The fixed core of a drone's outrunner motor holds the windings outside and the shaft's bearings inside. Heights are from its mounting face.

- Mount: 3 mm thick, with a 26 mm pilot hole, four M4 x 8 screws from below on a 35 mm circle, and an 11 mm wire hole 25.5 mm from the axis.
- Stator: 26 mm bore, 15 mm high, starting at 8 mm. Its coils hang down to 5.8 mm.
- Two bearings, 10 x 22 x 6 mm. The shaft's lower end is 2 mm below the face, and its upper shoulder 22.2 mm above.
- Spinning bell: 71 mm across, its lower edge at 4 mm.
- Load: 98 N of thrust and 3 N m of torque, at up to 5,300 rpm.
- Mist gets in.
- 3,000 a year.

The air gap depends on stator and bearings sharing one axis, so this is a turned piece. I use 6061-T6 bar, which also leads heat from the coils into the mount. It is anodised against the mist, and the bearing seats must be to size after that.

A 71 mm flange, 3 mm thick, stays 1 mm below the bell. Its middle rises to 5 mm, which gives the M4 screws their full thread and still clears the coils by 0.8 mm. A 2 mm spigot centres it in the mount.

The central tube is 25.95 mm outside, for a bonded stator that rests on a 29 mm shoulder. The bond sees 3 N m / 13 mm = 230 N, over about 1,140 mm², or 0.2 MPa.

The bearings sit at the tube's two ends, 18 mm apart between centres, as far as its length allows. Their seats are 0.01 mm under size for a light press. An 18 mm bore between them leaves a 2 mm shoulder for each outer ring.

The part in CadQuery (millimetres):

```python
"""Motor base. Its mounting face is at z = 21 (POD_TOP), and the stator's side is up."""

import math
import cadquery as cq


def sin(degrees):
    return math.sin(math.radians(degrees))


def cos(degrees):
    return math.cos(math.radians(degrees))


BEARING_D = 22
BEARING_W = 6
PLAY = 0.1  # the tube has half of this on its diameter, in the stator and in the mount's pilot hole
SEAT_GRIP = 0.01
LEAD = 0.5  # lead-in chamfers
POD_TOP = 21
MOTOR_PCD = 35
PHASE_HOLE = 11
PHASE_AT = (0, 25.5)
MOTOR_D, BASE_T, BASE_PAD, BASE_PAD_T, SPIGOT_H, BASE_WAY = 71, 3, 42, 5, 2, 18
STATOR_BORE = 26
STATOR_Z = 29
STATOR_SEAT = 29
BASE_TOP = 43
BASE_TUBE = STATOR_BORE - PLAY / 2
SHAFT_END = POD_TOP - SPIGOT_H
THROUGH = 200


MOTOR_HOLES = [(MOTOR_PCD / 2 * cos(a), MOTOR_PCD / 2 * sin(a)) for a in range(45, 360, 90)]
BASE_OUT = [(BASE_TUBE / 2 - LEAD, SHAFT_END), (BASE_TUBE / 2, SHAFT_END + LEAD), (BASE_TUBE / 2, POD_TOP), (MOTOR_D / 2, POD_TOP), (MOTOR_D / 2, POD_TOP + BASE_T),
            (BASE_PAD / 2 + BASE_PAD_T - BASE_T, POD_TOP + BASE_T), (BASE_PAD / 2, POD_TOP + BASE_PAD_T), (STATOR_SEAT / 2, POD_TOP + BASE_PAD_T), (STATOR_SEAT / 2, STATOR_Z),
            (BASE_TUBE / 2, STATOR_Z), (BASE_TUBE / 2, BASE_TOP - LEAD), (BASE_TUBE / 2 - LEAD, BASE_TOP)]
BEARING_SEAT = (BEARING_D - SEAT_GRIP) / 2  # fit M6
BASE_IN = [(BEARING_SEAT + LEAD, SHAFT_END), (BEARING_SEAT, SHAFT_END + LEAD), (BEARING_SEAT, SHAFT_END + BEARING_W), (BASE_WAY / 2, SHAFT_END + BEARING_W),
           (BASE_WAY / 2, BASE_TOP - BEARING_W), (BEARING_SEAT, BASE_TOP - BEARING_W), (BEARING_SEAT, BASE_TOP - LEAD), (BEARING_SEAT + LEAD, BASE_TOP)]

base = (
    cq.Workplane("XZ")
    .polyline(BASE_OUT + BASE_IN[::-1])
    .close()
    .revolve(360, (0, 0, 0), (0, 1, 0))
    .copyWorkplane(cq.Workplane("XY", origin=(0, 0, BASE_TOP)))
    .pushPoints(MOTOR_HOLES)
    .hole(4, THROUGH)  # M4
    .pushPoints([PHASE_AT])
    .hole(PHASE_HOLE, THROUGH)
)

result = base
```
